Four of these raise and lower a slope mower's cutting deck while keeping it level. Each one turns on a fixed pivot. A bar pushes one end and the deck hangs from the other.

With the pivot at the origin:

- Pivot: a hub with a 36 mm spigot passes through and is welded in.
- Deck pin: 150 mm away, in a bronze bush 16 mm outside.
- Bar pin: 114 mm away, at 90° to the deck pin, in the same size of bush.
- At the deck pin the part works in a fork 13 mm wide, which also holds the bush's 2 mm flange. Leave at least 1 mm free on each side.
- Peak push at the bar pin: 2 kN. On a 35° bank the deck also pulls 240 N sideways at its pin.
- All four must match, or the deck binds.
- 1200 a year, used outdoors.

All three axes are parallel and the fork is narrow, so a flat plate does the job: S235, laser cut, 8 mm thick. With the flange it leaves 1.5 mm a side in the fork.

Each limb tapers from a 28 mm radius at the pivot to 17 mm at the pin, following the bending moment. The 2 kN push puts 1.52 kN on the deck pin. Beside the hub that gives 1520 × 122 / (8 × 52² / 6) = 51 MPa. The sideways pull adds 240 × 122 / (52 × 8² / 6) = 53 MPa. In 5 mm plate the two would add up to 217 MPa, close to yield. A 15 mm fillet eases the inner corner.

The spigot's hole is cut at 36.3 mm, since welding fixes the hub. The two 16 mm bush seats are drilled and reamed in a jig, because they hold pressed bushes and, with the hub, set the matching pin distances. The spigot can sit 0.15 mm off centre in its hole, so a welding jig with pins in both seats and in the hub's bore holds the hub in place until it is welded.

The part in FreeCAD (millimetres):

```python
"""Crank. The arm lies along x, the upright along y."""

import FreeCAD as App
import Part
from FreeCAD import Vector
from math import acos, atan2, cos, dist, pi, sin

ARM = 150
UPRIGHT = 114
CRANK_T = 8
SPIGOT_D = 36
PIN_BUSH_D = 16


def circles(centres, d):
    return [Part.Face(Part.Wire(Part.Circle(Vector(x, y, 0), Vector(0, 0, 1), d / 2).toShape())) for x, y in centres]


def link_shape(a, radius_a, b, radius_b):
    """Two circles and the tangents between them."""
    along, spread = atan2(b[1] - a[1], b[0] - a[0]), acos((radius_a - radius_b) / dist(a, b))
    on = lambda centre, radius, angle: Vector(centre[0] + radius * cos(along + angle), centre[1] + radius * sin(along + angle), 0)
    outline = [
        Part.Arc(on(a, radius_a, spread), on(a, radius_a, pi), on(a, radius_a, -spread)),
        Part.LineSegment(on(a, radius_a, -spread), on(b, radius_b, -spread)),
        Part.Arc(on(b, radius_b, -spread), on(b, radius_b, 0), on(b, radius_b, spread)),
        Part.LineSegment(on(b, radius_b, spread), on(a, radius_a, spread)),
    ]
    return Part.Face(Part.Wire([curve.toShape() for curve in outline]))


up = Vector(0, 0, CRANK_T)

part = link_shape((0, 0), 28, (ARM, 0), 17).extrude(up)
part = part.fuse(link_shape((0, 0), 28, (0, UPRIGHT), 17).extrude(up)).removeSplitter()

upright_edges = [e for e in part.Edges if e.BoundBox.ZLength > CRANK_T / 2]
inner_corner = min(upright_edges, key=lambda e: e.CenterOfMass.distanceToPoint(Vector(25, 25, CRANK_T / 2)))
part = part.makeFillet(15, [inner_corner])

for hole in circles([(0, 0)], SPIGOT_D + 0.3) + circles([(ARM, 0), (0, UPRIGHT)], PIN_BUSH_D):
    part = part.cut(hole.extrude(up))

result = part
Part.show(result)
```
